Behind the socket of an exoskeleton's thigh cuff lies a curved metal plate, held by four rivets. The wearer must not feel either.

- Plate: 44 mm high, 1.2 mm thick. Its middle is flat for 56 mm. One side then bends toward the thigh through 12 degrees at 74 mm radius, the other through 25 degrees at 34 mm. Both end in 4 mm straight tips.
- Rivets: on 43 x 28 mm, centred within 1 mm on the plate's flat. Their rolled ends are 6 mm across and stand 0.6 mm proud, toward the thigh.
- Between plate and pad is the cuff's own lining, 3.3 mm thick, with 9 mm holes at the rivets.
- The cuff is 85 mm high.
- The plate pushes the thigh with up to 40 N, thousands of times a day, through sweaty clothing.
- Yearly need: 2,000.

The cuff's lining is open at the rivets, so this pad has to bridge four holes and soften the plate's edges. I use a plain foam sheet without holes, 6 mm thick, about twice the lining.

It is 54 mm high, so it runs 5 mm past the plate above and below, where a straight metal edge would press into the thigh. Round the leg it runs 5 mm past the plate at both ends as well, which makes it about 100 mm long on the curve. The plate's ends are straight upright edges too, and a pad that ended flush with them, at about 90 mm, would leave one of them with only the lining over it if it were bonded 1 or 2 mm out of place. The extra length follows the cuff's bends, which the pad takes through 16 and 34 degrees: straight ends 9 mm long would dig over 1 mm into the lining at the tighter bend. Over the 44 x 90 mm that the plate backs, 40 N is only about 10 kPa. Even so, that squashes soft upholstery foam to about a third, and such foam soaks up sweat. So the sheet is closed-cell EVA foam of about 45 kg/m3: 10 kPa squashes it by less than a tenth, and it takes up hardly any sweat.

Foam this thin follows both bends by itself, so the pad is die-cut flat and bonded in as the cuff is made up. The corners have a 3 mm radius, so that they don't lift and peel.

CAD program (build123d, mm):

```python
"""Thigh pad, die-cut flat from closed-cell EVA foam."""

import math
from collections import namedtuple
from functools import cache
from build123d import *

SOCKET_BACK = 14
WING_H = 55
CUFF_FOAM = 3
CUFF_OUT = 61
CUFF_IN = -103
CUFF_RADII = (78, 78, 74, 34)  # outer back, inner back, inner front, outer front
THIGH_PAD_T = 6
THIGH_PAD_H = 54
THIGH_PAD_WRAPS = (16, 34)  # degrees round the cuff's two bends, which takes the pad 5 mm past the plate's ends
CLOTH = 0.5
LINING = 0.3
Fold = namedtuple("Fold", "entry exit across angle radius")


class Band:
    """The way of a strip through space: flat runs, joined by rolled folds.

    Every run has a frame that lays the flat pattern on it, and a heading in that pattern.
    A fold has the points where the centre line enters and leaves it, and the direction across it."""

    def __init__(self, start, heading, normal):
        heading, normal = Vector(heading).normalized(), Vector(normal)
        self.frames = [Plane(start, x_dir=heading, z_dir=normal - heading * normal.dot(heading)).location]
        self.starts, self.headings, self.folds, self.end = [Vector()], [Vector(1, 0)], [], None

    def flat(self, point, run=-1):
        return Plane(self.frames[run]).to_local_coords(Vector(point))

    def next_frame(self, corner, across, angle, radius):
        slack = radius * (2 * math.tan(abs(angle) / 2) - abs(angle))
        about = Location((0, 0, 0), across.cross(Vector(0, 0, 1)), math.degrees(angle))
        return self.frames[-1] * Pos(corner) * about * Pos(across * slack - corner)

    def fold(self, run, angle, radius, skew=0):
        """After a straight run, a fold toward the outer face (or away from it, if negative), whose line is skewed by so many degrees."""
        heading, angle = self.headings[-1], math.radians(angle)
        entry, across = self.starts[-1] + heading * run, heading.rotate(Axis.Z, skew)
        self.frames.append(self.next_frame(entry + across * radius * math.tan(abs(angle) / 2), across, angle, radius))
        self.starts.append(entry + heading * (radius * abs(angle) / heading.dot(across)))
        self.headings.append(heading)
        self.folds.append(Fold(entry, self.starts[-1], across, angle, radius))
        return self

    def turn(self, corner, toward, radius, normal=None):
        """A fold that rounds a corner in space. Without a normal for the next run, the strip takes no twist but that of the fold."""
        plane, heading, z = Plane(self.frames[-1]), self.headings[-1], Vector(0, 0, 1)
        here = self.flat(corner)
        way = (self.flat(toward) - here).normalized()
        if normal is None:
            across = Vector(way.X, way.Y) - heading
        else:
            facing = plane.to_local_coords(plane.origin + Vector(normal))
            across = z.cross(facing - way * facing.dot(way)).cross(z)
        across = across.normalized() * math.copysign(1, across.dot(heading))
        angle = math.atan2(way.Z, way.dot(across))
        reach = radius * math.tan(abs(angle) / 2)
        self.frames.append(self.next_frame(here, across, angle, radius))
        onward = (self.flat(toward) - self.flat(corner)).normalized()
        self.starts.append(self.flat(corner) + onward * (reach / onward.dot(across)))
        self.headings.append(onward)
        self.folds.append(Fold(here - heading * (reach / heading.dot(across)), self.starts[-1], across, angle, radius))
        return self

    def through(self, corners, end):
        """Corners as (point, radius) or (point, radius, normal after it), and the point that the last run aims at."""
        for (point, *how), toward in zip(corners, [c[0] for c in corners[1:]] + [end]):
            self.turn(point, toward, *how)
        self.end = self.flat(end)
        return self

    def run_out(self, length):
        self.end = self.starts[-1] + self.headings[-1] * length
        return self

    def length(self, run):
        return ((self.folds[run].entry if run < len(self.folds) else self.end) - self.starts[run]).length

    def span(self, first, length):
        """A place, as (run, distance along it), and the one so much further on."""
        run, along = first[0], first[1] + length
        while along > self.length(run):
            along -= self.length(run) + (self.folds[run].exit - self.folds[run].entry).length
            run += 1
        return first, (run, along)

    def place(self, run, along):
        """The frame so far along a run: x along the strip, z out of its face."""
        return self.frames[run] * Plane(self.starts[run] + self.headings[run] * along, x_dir=self.headings[run], z_dir=(0, 0, 1)).location


class Layer:
    """A sheet that lies on a band, from low to low + thickness off it.

    edges: its two edges from the centre line, for all runs or for each; first, last: (run, distance along it) where it begins and ends;
    corner: radius of its four corners; holes: (run, point in space, diameter)."""

    def __init__(self, band, low, thickness, edges, first=(0, 0), last=None, corner=0, holes=()):
        self.band, self.low, self.thickness, self.first, self.corner, self.holes = band, low, thickness, first, corner, holes
        self.last = last or (len(band.folds), band.length(len(band.folds)))
        self.edges = edges if isinstance(edges, list) else [edges] * len(band.frames)
        self.runs = range(first[0], self.last[0] + 1)

    def edge_points(self, run, point, across):
        heading = self.band.headings[run]
        return [point + across.rotate(Axis.Z, 90) * (edge / heading.dot(across)) for edge in self.edges[run]]

    def face(self, run):
        """One flat run, in the flat pattern."""
        band, heading = self.band, self.band.headings[run]
        free = [self.edge_points(run, band.starts[run] + heading * at, heading) if k == run else None for k, at in (self.first, self.last)]
        a = free[0] or self.edge_points(run, band.folds[run - 1].exit, band.folds[run - 1].across)
        b = free[1] or self.edge_points(run, band.folds[run].entry, band.folds[run].across)
        with BuildSketch() as flat:
            Polygon(*[(p.X, p.Y) for p in (a[0], b[0], b[1], a[1])], align=None)
            for point in [p for end in free if end and self.corner for p in end]:
                fillet(flat.vertices().sort_by_distance(point)[0], self.corner)
            for _, point, diameter in (hole for hole in self.holes if hole[0] == run):
                with Locations(tuple(band.flat(point, run))[:2]):
                    Circle(diameter / 2, mode=Mode.SUBTRACT)
        return flat.sketch.faces()[0]

    def fold_edges(self, k, share):
        """Where both edges lie along fold k's line, so far through the fold; they run out smoothly into the runs on both sides."""
        fold, band = self.band.folds[k], self.band
        along, wide, t = fold.across.rotate(Axis.Z, 90), fold.radius * abs(fold.angle), share
        a, b = ([(p - fold.entry).dot(along) for p in self.edge_points(run, point, fold.across)] for run, point in ((k, fold.entry), (k + 1, fold.exit)))
        p, q = (wide * band.headings[run].dot(along) / band.headings[run].dot(fold.across) for run in (k, k + 1))
        return [(1 + 2 * t) * (1 - t) ** 2 * u + t * (1 - t) ** 2 * p + t * t * (3 - 2 * t) * v + t * t * (t - 1) * q for u, v in zip(a, b)]

    def rolled(self, k):
        fold = self.band.folds[k]
        base = self.band.frames[k] * Plane(fold.entry, x_dir=fold.across, z_dir=(0, 0, 1)).location
        axis, degrees = Axis((0, 0, math.copysign(fold.radius, fold.angle)), (0, -math.copysign(1, fold.angle), 0)), abs(math.degrees(fold.angle))

        def section(share):
            (a, b), high = self.fold_edges(k, share), self.low + self.thickness
            return Wire.make_polygon([(0, a, self.low), (0, b, self.low), (0, b, high), (0, a, high)]).rotate(axis, share * degrees)

        if math.dist(self.fold_edges(k, 0), self.fold_edges(k, 1)) + math.dist(self.fold_edges(k, 0), self.fold_edges(k, 0.4)) < 1e-5:
            return base * Solid.revolve(Face(section(0)), degrees, axis)
        steps = max(6, round(degrees / 12))
        return base * Solid.make_loft([section(i / steps) for i in range(steps + 1)])

    def solid(self):
        parts = [self.band.frames[run] * Pos(Z=self.low) * Solid.extrude(self.face(run), (0, 0, self.thickness)) for run in self.runs]
        parts += [self.rolled(k) for k in self.runs[:-1]]
        with BuildPart() as sheet:
            add(parts[0].fuse(*parts[1:], glue=True, tol=1e-4) if parts[1:] else parts[0])
        return sheet.part


def across(width):
    return -width / 2, width / 2


@cache
def cuff_plate_band(wraps=(12, 25)):
    inner, outer, tip = CUFF_RADII[2], CUFF_RADII[3], 4
    start = Plane(Pos(CUFF_IN + inner, SOCKET_BACK + inner, -WING_H / 2) * Rot(Z=-wraps[0]) * Pos(-tip, -inner))
    return Band(start.origin, start.x_dir, -start.y_dir).fold(tip, -wraps[0], inner).fold(CUFF_OUT - CUFF_IN - inner - outer, -wraps[1], outer).run_out(tip)


def thigh_pad():
    """Keeps the plate and its rivets off the thigh."""
    return Layer(cuff_plate_band(THIGH_PAD_WRAPS), -CLOTH - CUFF_FOAM - LINING - THIGH_PAD_T, THIGH_PAD_T, across(THIGH_PAD_H), corner=3)


result = thigh_pad().solid()
```
